An auxiliary switch block must sit 3.5 mm above a contactor's steel shelf, and this part fills that space, one in each of 12,000 units a year. From the midpoint between the block's two M4 screws, which stand 17.5 mm to each side, the block's feet reach 19.5 mm sideways and 14.8 mm to front and rear; their undersides have cross grooves, 0.5 mm deep at 1.5 mm pitch, from 4.5 to 13.5 mm on both sides of the screw line. The shelf's holes are 5.5 mm wide so that the block can be set before tightening, and its plunger pushes forward with about 20 N, 27.5 mm above the feet, beside live 380 V parts.

The pad has to support the feet, key into them and move with the block while it is being set. It is a plate of 40.2 x 30 mm, 3.5 mm thick, with fourteen ridges 0.5 mm high that fit the feet's grooves. The 30 mm depth gives the 20 N push a broad base: 20 x 27.5 = 550 Nmm.

The screws pass through slots 7.2 mm wide. That leaves 1.6 mm on each side of an M4 screw, more than the 0.75 mm the shelf's holes allow, so the pad never limits the setting. The screws stand only 2.6 mm from the pad's ends. A closed hole of that width would break through, so the slots are open there.

Flame-retardant PA6 suits a part beside live circuits. It is injection-moulded and parted at its flat underside, so the ridges and slots release straight from the mould.

The part in OpenSCAD (millimetres):

```openscad
// Aux pad, drawn where it sits in the contactor: X counts from midway between the screws,
// Y from the middle of the contactor's mounting bar (front is -Y), Z from the bar's underside.
// The screw line is at Y = -49.25, and the shelf's top, on which the pad lies, at Z = 73.5.

$fn = 96;

SHELF_Z = 73.5;
DRAFT = 0.6;
AUX_W = 40;
AUX_FOOT_Z = 77;
AUX_SCREW_Y = -49.25;
SIDES = [-1, 1];

PAD_SIZE = [AUX_W + 0.2, 30];
SLOT_X = 23;
SLOT_SIZE = [17, 7.2];
SLOT_R = 3.5;
eps = 0.01;

TEETH_Y = [for (s = SIDES, k = [0:6]) AUX_SCREW_Y + s * (4.5 + 1.5 * k)];

// The pad's block, narrowing upwards by the draft.
module block() {
    height = AUX_FOOT_Z - SHELF_Z;
    inset = height * tan(DRAFT);
    translate([0, AUX_SCREW_Y, SHELF_Z])
        linear_extrude(height, scale = [1 - 2 * inset / PAD_SIZE.x, 1 - 2 * inset / PAD_SIZE.y])
            square(PAD_SIZE, center = true);
}

// Ridges across the pad, which key the housing's feet.
module serration() {
    rotate([90, 0, 90])
        linear_extrude(AUX_W, center = true)
            for (y = TEETH_Y)
                translate([y, AUX_FOOT_Z])
                    polygon([[-0.5, -eps], [0.5, -eps], [0.5, 0], [0, 0.5], [-0.5, 0]]);
}

// A rounded slot, open at the pad's end and narrowing downwards by the draft.
module slot() {
    height = AUX_FOOT_Z - SHELF_Z;
    hull()
        for (x = SIDES, y = SIDES)
            translate([x * (SLOT_SIZE.x / 2 - SLOT_R), y * (SLOT_SIZE.y / 2 - SLOT_R), SHELF_Z - eps])
                cylinder(h = height + 2 * eps,
                         r1 = SLOT_R - (height + eps) * tan(DRAFT),
                         r2 = SLOT_R + eps * tan(DRAFT));
}

difference() {
    union() {
        block();
        serration();
    }
    for (s = SIDES)
        translate([s * SLOT_X, AUX_SCREW_Y, 0])
            slot();
}
```
